On the left leg of a load-carrying exoskeleton, this piece links the knee hinges to a height-adjusting bar above the foot, and lies in front of the wearer's shin. From the knee axis, midway between the hinges: hinge plates 132 mm apart at their inner faces are each fixed by M5 screws at 45 mm ahead and 34 and 57 mm down, and at 18 ahead and 50 down, and set by two 4 mm spring pins, at 46 ahead and 45.5 down and at 22 ahead and 38 down. The bar, 28 mm wide, is screwed on behind the front face, which lies 83 mm ahead there, with M5 screws at 195, 255 and 275 mm down. Between bar and shell lies a 2 mm doubler, bonded to the shell, which leads the pull of the lower screws out into the flanks. A yoke, 56 mm high at its crown and with arms that run out past both flanks, rolls 15° each way about a point 315 mm down. The thigh shell's rim, 4 mm down, laps over the top in front. Straps of 38 mm pull backward at 154 and 240 mm down. It bears 1.1 kN, with 57 N m of bending at the bar, outdoors; 200 a year.

A bent sheet can be both the link and the shin guard. I take 1.5 mm 6061, solution-treated, quenched and pressed over a form while it is still soft, then trimmed, pierced and aged to T6. One form suits 200 a year.

At the knee the flanks are flat and parallel, 132 mm apart, to seat the hinge plates. Below, the shell draws in to a crown with a 28 mm flat, as wide as the bar, between 28 mm bends. The flanks flare by 25° there and run back, to 34 mm behind the front face at the lower strap, which gives the channel depth against the 57 N m.

A notch 70 mm wide, rounded at 22 mm, ends the crown 284.5 mm below the knee axis and clears the rolling yoke. Three slots of 4 × 42 mm take sewn strap loops. The outer calf strap gets two holes for clinch nuts instead.

CAD program (build123d, mm):

```python
"""Left shin shell. The wearer faces -y, z is up, and +x is the leg's outer side.
The origin lies 25 mm ahead of the knee axis, midway between the hinges."""

import functools
import math
from build123d import *

SHIN = 463
KNEE_SETBACK = 25                            # load holds the straight knee on its stop, with the toes turned fully out too
FORK_DROP = 148                              # ankle roll axis above the ankle pivots
ROLL_Z = FORK_DROP - SHIN
SHEET = 1.5
END_PLAY = 0.2
CLEAR = {4: 4.5, 5: 5.5, 8: 9}               # clearance holes
CLINCH = {4: 5.4, 5: 6.4}                    # holes for self-clinching nuts
THIGH_KNEE = (-94, 9 + END_PLAY, 62, 0)
SHIN_RIM = 6
LINER = (-82, 22, 66, 0)
SHIN_KNEE, SHIN_WAIST, SHIN_ANKLE = (-84, 8, 58, 0), (-58, 14, 28, 25), (-58, 14, 16, 25)
SHIN_CALF = (SHIN_WAIST[0] - 13, SHIN_WAIST[1] - 13 * math.tan(math.radians(SHIN_WAIST[3])), *SHIN_WAIST[2:])     # same flanks, fuller nose
SHIN_ROWS = [(-335, *SHIN_ANKLE), (-315, *SHIN_ANKLE), (-260, *SHIN_WAIST), (-180, *SHIN_WAIST), (-136, *SHIN_CALF), (-60, *SHIN_KNEE), (-30, -88, 8, 58, 0), (28, -76, 8, 58, 0)]
CALF_EDGE, SHIN_EDGE = -8, -24
SHIN_SIDE = [(-130, SHIN_RIM, 0), (-10, SHIN_RIM, 8), (-3, -22, 12), (15, -34, 8), (15, -62, 14), (CALF_EDGE, -126, 60), (CALF_EDGE, -182, 24), (SHIN_EDGE, -210, 30),
             (SHIN_EDGE, -268, 24), (-40, -296, 5), (-130, -296, 0)]
SHIN_NOTCH = (70, 61, 22)                    # the shell tapers into the yoke, and ends round its crown
FORM_BACK = 46                               # how far back the press forms reach
SHIN_FLANK, THIGH_FLANK, LINER_FLANK = (s[1] + s[2] for s in (SHIN_KNEE, THIGH_KNEE, LINER))
KNEE_SCREWS = [(-45, 34), (-45, 57), (-18, 50)]
KNEE_PINS, KNEE_PIN_D = [(-46, 45.5), (-22, 38)], 4       # spring pins that set each plate on its shell
LEG_WEB = 38
SLOT_W, SLOT_R, SLOT_BAR = 4, 1.5, 9         # strap slots, and the bar that a strap's loop goes round
CALF_STRAP_Z = -154
SHIN_STRAP_Z = -240
ANCHOR_Y = -30
ANCHOR_PITCH = 26
ADJUSTER_SCREWS = (40, 60, 120)              # above the roll axis


def polar(r, degrees):
    return r * math.cos(math.radians(degrees)), r * math.sin(math.radians(degrees))


def flipped(points):
    return [(-x, y) for x, y in points]


def outline(corners):
    """A face from corners (x, y, radius)."""
    edges, ends = [], []
    for k, (x, y, r) in enumerate(corners):
        p = Vector(x, y)
        a, b = ((Vector(*corners[(k + i) % len(corners)][:2]) - p).normalized() for i in (-1, 1))
        half = math.radians(a.get_angle(b)) / 2
        ends.append((p + a * (r / math.tan(half)), p + b * (r / math.tan(half))))
        if r:
            edges.append(Edge.make_three_point_arc(ends[-1][0], p + (a + b).normalized() * (r / math.sin(half) - r), ends[-1][1]))
    edges += [Edge.make_line(p[1], q[0]) for p, q in zip(ends, ends[1:] + ends[:1])]
    face = Face(Wire(edges))
    return face if face.normal_at().Z > 0 else -face


def on_flank(section, y, out=0):
    """The point of a shell's flank at y, moved outward from its outer face."""
    front, crown, r, flare = section
    nx, ny = polar(1, -flare)
    return crown + r * nx + (y - front - r - r * ny) * math.tan(math.radians(flare)) + out * nx, y + out * ny


def on_nose(section, degrees, out=0):
    """The point of a shell's nose so many degrees round from the crown, toward +x or -x."""
    front, crown, r, _ = section
    x, y = polar(r + out, degrees - 90)
    return math.copysign(crown, degrees) + x, front + r + y


@functools.cache
def form(rows, wall=0, inner_rows=None):
    """The solid that a shell is pressed over (with wall) or into: flat crown, round nose and straight flanks, blended from row to row.
    The side toward -x has its own rows, if it differs."""
    def net(front, back, r, flare):
        """Control points of half a section, and the weight of its nose; back is the half width at the rear."""
        section = (front + wall, back - on_flank((front, 0, r, flare), FORM_BACK)[0], r - wall, flare)
        half, y = math.radians(90 - flare) / 2, FORM_BACK + wall
        return [(section[1], section[0]), (section[1] + section[2] * math.tan(half), section[0]), on_nose(section, 90 - flare), on_flank(section, y)], math.cos(half)

    def nets(side):
        """Four half sections for each stretch between two rows."""
        sizes = [(row[1], round(on_flank(row[1:], FORM_BACK)[0], 6), *row[3:]) for row in side]
        rates = [[(v - u) / (z1 - z0) for u, v in zip(a, b)] for a, b, z0, z1 in zip(sizes, sizes[1:], zs, zs[1:])]
        slopes = [rates[0], *([2 * p * q / (p + q) if p * q > 1e-12 else 0 for p, q in zip(a, b)] for a, b in zip(rates, rates[1:])), rates[-1]]
        return [[net(*(v + way * (z1 - z0) / 3 * s for v, s in zip(sizes[i], slopes[i]))) for i, way in ((k, 0), (k, 1), (k + 1, -1), (k + 1, 0))]
                for k, (z0, z1) in enumerate(zip(zs, zs[1:]))]

    zs, faces, rims = [row[0] for row in rows], [], []
    for z0, z1, outer, inner in zip(zs, zs[1:], nets(rows), nets(inner_rows or rows)):
        rings = [[Vector(*p, z0 + i * (z1 - z0) / 3) for p in a + flipped(b[::-1])] for i, ((a, _), (b, _)) in enumerate(zip(outer, inner))]
        for span, nose in (((7, 0), None), ((0, 1, 2), outer), ((2, 3), None), ((3, 4), None), ((4, 5), None), ((5, 6, 7), inner)):
            faces.append(Face.make_bezier_surface([[ring[i] for i in span] for ring in rings], nose and [[1, w, 1] for _, w in nose]))
    for z in (zs[0], zs[-1]):
        rims.append(Face(Wire([e for f in faces for e in f.edges() if abs(e.center().Z - z) < 1e-6])))
    solid = Solid(Shell(faces + rims)).fix()
    return solid if solid.volume > 0 else Solid(solid.wrapped.Reversed())


def slot_y(edge):
    return edge - SLOT_BAR - SLOT_W / 2


def shin_holes():
    found = [(CLINCH[5], (s * SHIN_FLANK, KNEE_SETBACK + y, -z), (s, 0, 0)) for s in (1, -1) for y, z in KNEE_SCREWS]
    found += [(KNEE_PIN_D, (s * SHIN_FLANK, KNEE_SETBACK + y, -z), (s, 0, 0)) for s in (1, -1) for y, z in KNEE_PINS]
    found += [(CLEAR[5], (0, SHIN_WAIST[0], ROLL_Z + z), (0, -1, 0)) for z in ADJUSTER_SCREWS]
    return found + [(CLINCH[4], (*on_flank(SHIN_WAIST, ANCHOR_Y), CALF_STRAP_Z + s * ANCHOR_PITCH / 2), (*polar(1, -SHIN_WAIST[3]), 0)) for s in (1, -1)]


SHIN_SLOTS = [(-1, slot_y(CALF_EDGE), CALF_STRAP_Z), *((s, slot_y(SHIN_EDGE), SHIN_STRAP_Z) for s in (1, -1))]


def leg_shell(outer, inner, side_view, pierced, hand, slots=(), notch=None, inner_cut=None):
    with BuildPart() as part:
        with BuildSketch(Plane.YZ):
            add(outline(side_view))
        extrude(amount=150, both=True)
        add(outer, mode=Mode.INTERSECT)
        add(inner, mode=Mode.SUBTRACT)
        if inner_cut:
            with BuildSketch(Plane.YZ):
                add(outline(inner_cut))
            extrude(amount=-150, mode=Mode.SUBTRACT)
        if notch:
            with BuildSketch(Plane.XZ):
                with Locations((0, ROLL_Z)):
                    RectangleRounded(*notch)
            extrude(amount=150, mode=Mode.SUBTRACT)
        for s, y, z in slots:
            with BuildSketch(Plane.YZ):
                with Locations((y, z)):
                    RectangleRounded(SLOT_W, LEG_WEB + 4, SLOT_R)
            extrude(amount=s * 100, mode=Mode.SUBTRACT)
        if pierced:
            add([Solid.make_cylinder(d / 2, 3 * SHEET, Plane(Vector(p) + Vector(out) * SHEET, z_dir=-Vector(out))) for d, p, out in pierced], mode=Mode.SUBTRACT)
        if hand < 0:
            mirror(about=Plane.YZ, mode=Mode.REPLACE)
    return part.part


def forms(rows, t):
    return form(tuple(rows)), form(tuple(rows), t)


hand = 1

result = leg_shell(*forms(SHIN_ROWS, SHEET), SHIN_SIDE, shin_holes(), hand, SHIN_SLOTS, SHIN_NOTCH)
```
